The floor of our lift module has air grooves milled into its underside, and they need a lid. We build 30 modules a year.

Datum: the module's centre, on its underside. The grooves are 4 mm wide and their floor is 3.5 mm up; keep 2 mm of that depth open. Three run outward from the centre at 30, 150 and 270 degrees to a radius of 129 mm. Each is crossed at right angles at radii 71, 94 and 129, by grooves whose centre lines reach 21.5, 40 and 21.5 mm to either side.

Air at 4.5 bar enters from below at (0, −60) through a 3 mm bore. Its O-ring, 7 mm across, seals on the lid, which must lie flush with the underside. A recess for the lid will be milled to suit your outline. Stay clear of the M5 screws at (0, 50) and (±50, −25). The joint is never opened.

One lid over all three branches leaves a single outline to seal. It is laser cut from 1.5 mm 5052-H32 sheet and bonded into its recess, which leaves the 2 mm groove open above it.

The outline follows the grooves with about 6 mm of glued land on each side. That gives arms 16 mm wide and, round the pivot radius of 100 mm, three heads of 74 x 96 mm. The air pushes on a strip only 4 mm wide, so along an arm the bond carries 0.45 × 4 / 12 = 0.15 MPa. Bending in the sheet over the groove is about 0.45 × 4² / (2 × 1.5²) = 1.6 MPa.

All corners are rounded to 6 mm, which a cutter can follow when it mills the recess. The only hole is the 3 mm air inlet, with plain flat sheet round it for the O-ring.

CAD program (CadQuery, mm):

```python
"""Gallery plate."""

import cadquery as cq

LEG_ANGLES = (270, 30, 150)
PIVOT_R = 100
LID_T = 1.5
SIDE_PORT_Y = 60
PLATE_ARM_W = 16
PLATE_HEAD = (74, 96)

leg = (
    cq.Workplane("XY")
    .moveTo(PIVOT_R / 2, 0)
    .rect(PIVOT_R, PLATE_ARM_W)
    .extrude(LID_T)
    .moveTo(PIVOT_R, 0)
    .rect(*PLATE_HEAD)
    .extrude(LID_T)
)

plate = cq.Workplane("XY")
for angle in LEG_ANGLES:
    plate = plate.union(leg.rotate((0, 0, 0), (0, 0, 1), angle))

plate = plate.edges("|Z").fillet(6)
plate = plate.cut(
    cq.Workplane("XY").center(0, -SIDE_PORT_Y).circle(1.5).extrude(LID_T)
)

result = plate
```
